This shaft takes the drive of a robot's roll axis from a belt at the back of a housing to a gear at its front. 60 a year.

Datum: inner face of the rear bearing, x = 0, counting forward.

- Bearings 6004 (20 × 42 × 12) at −12 to 0 and 380.5 to 392.5.
- Belt pulley, bore 19 with a 6 mm keyway, hub from −40 to −12, belt's middle at −23.
- Pinion, same bore and key, hub from 392.5 to 427.5; teeth centred at 417.5, pitch diameter 42.
- Lip seal for a 25 shaft, at 371.5 to 378.5.
- The passage between is 29 wide at its narrowest. The shaft goes in from the rear, through the seal.

The belt pulls up to 500 N on a pulley of 95.5 pitch diameter, at up to 2,360 rpm, reversing. Both hubs are held by a washer and an M6 end screw. Grease at the front, dry at the rear.

The torque is at most 500 × 0.0477 = 24 N m. At the pinion that makes 1.1 kN along the teeth, 1.2 kN with the radial part. Its lever to the bearing's face is 25 mm, so the 19 mm end sees 30,000 / 673 = 45 MPa in bending. C45 bright bar carries that easily.

I keep the bar's 25.4 mm over most of the length, so only the ends need turning. It passes the 29 mm way and leaves shoulders for both bearings.

- Journals: 20.01, a light press fit.
- Ends: 19, each with a keyseat 6 wide and 3.5 deep and an M6 thread 15 deep.
- Each end stops 1 mm inside its hub, so the washer clamps the hub and not the shaft.
- The last 16 mm before the front bearing is 25 across, hardened and ground for the lip. Its front edge is bevelled so that it enters the seal.

The model, in CadQuery:

```python
"""Layshaft, drawn along z: the brief's x is z here, from the same datum.

HOUSING_REAR, ROLL_MOTOR_X, ROLL_BELT_X and LAYSHAFT_SEATS count from an axis inside the housing instead.
"""

import cadquery as cq

PLAY = 0.04  # half of it is taken off the diameter of the ends, which slide into their hubs
JOURNAL = 0.01  # added to a journal that a bearing is pressed on (k6), taken off where it floats (h6)
PITCH = {3: 0.5, 4: 0.7, 5: 0.8, 6: 1, 8: 1.25, 10: 1.5, 12: 1.75, 16: 2, 20: 2.5}
TAP_DRILL = {3: 2.5, 4: 3.3, 5: 4.2, 6: 5, 8: 6.8, 10: 8.5, 12: 10.2, 16: 14, 20: 17.5}

COLLAR = 5  # the shoulder of the belt motor's shaft stands this far out of the motor's flange
LAYSHAFT_SEAL = (25, 35, 7)
PULLEY_MIDDLE = 26
SHORT_PULLEY_LENGTH, SHORT_PULLEY_MIDDLE = 28, 11  # on the layshaft
HOUSING_REAR = -285
LAYSHAFT_BEARING = (20, 42, 12)  # 6004
MOTOR_PLATE_T = 9.53
ROLL_MOTOR_X = HOUSING_REAR - MOTOR_PLATE_T
ROLL_BELT_X = ROLL_MOTOR_X + COLLAR + PULLEY_MIDDLE
LAYSHAFT_SEATS = (ROLL_BELT_X + SHORT_PULLEY_MIDDLE, 152)  # outer faces of its two bearings
ROLL_PINION_LENGTH = 35


def turned(profile):
    """A profile of (radius, z), revolved about z."""
    return cq.Workplane("XZ").polyline(profile).close().revolve(360, (0, 0, 0), (0, 1, 0))


def tapped(size, depth):
    """What a tapped hole takes away, down from the origin."""
    core, deep = TAP_DRILL[size] / 2, depth + 4.5 * PITCH[size]
    return turned([(0, -deep - 0.6 * core), (core, -deep), (core, -depth), (size / 2, -depth), (size / 2, 0), (0, 0)])


KEY_SINK = {6: 3.5, 10: 5}
LAYSHAFT_END = 19
LAYSHAFT_BAR, LAYSHAFT_BODY = 25.4, LAYSHAFT_SEATS[1] - LAYSHAFT_SEATS[0] - 2 * LAYSHAFT_BEARING[2]
LAYSHAFT_ENDS = (-LAYSHAFT_BEARING[2] - SHORT_PULLEY_LENGTH + 1, LAYSHAFT_BODY + LAYSHAFT_BEARING[2] + ROLL_PINION_LENGTH - 1)
LAY_R, LAY_JOURNAL = (LAYSHAFT_END - PLAY / 2) / 2, (LAYSHAFT_BEARING[0] + JOURNAL) / 2
LAY_TRACK, LAY_TRACK_R = LAYSHAFT_BODY - 16, LAYSHAFT_SEAL[0] / 2  # hardened and ground for the lip seal
LAYSHAFT = [(0, LAYSHAFT_ENDS[0]), (9, LAYSHAFT_ENDS[0]), (LAY_R, LAYSHAFT_ENDS[0] + 0.5), (LAY_R, -11.5), (LAY_JOURNAL, -11), (LAY_JOURNAL, 0), (LAYSHAFT_BAR / 2, 0),
            (LAYSHAFT_BAR / 2, LAY_TRACK), (LAY_TRACK_R, LAY_TRACK), (LAY_TRACK_R, LAYSHAFT_BODY - 1.5), (LAY_TRACK_R - 0.6, LAYSHAFT_BODY), (LAY_JOURNAL, LAYSHAFT_BODY),
            (LAY_JOURNAL, LAYSHAFT_BODY + 11), (LAY_R, LAYSHAFT_BODY + 11.5), (LAY_R, LAYSHAFT_ENDS[1] - 0.5), (9, LAYSHAFT_ENDS[1]), (0, LAYSHAFT_ENDS[1])]
SMALL_KEY = (6, 6, 20)
LAYSHAFT_KEYS = (LAYSHAFT_ENDS[0] + 13, LAYSHAFT_ENDS[1] - 14)


def keyseat(d, key, z):
    return (
        cq.Workplane("YZ", origin=(d / 2, 0, z))
        .slot2D(key[2], key[0], 90)
        .extrude(-KEY_SINK[key[0]])
    )


result = turned(LAYSHAFT)
for z in LAYSHAFT_KEYS:
    result = result.cut(keyseat(LAYSHAFT_END, SMALL_KEY, z))

tap = tapped(6, 15)
result = (
    result
    .cut(tap.rotate((0, 0, 0), (1, 0, 0), 180).translate((0, 0, LAYSHAFT_ENDS[0])))
    .cut(tap.translate((0, 0, LAYSHAFT_ENDS[1])))
)
```
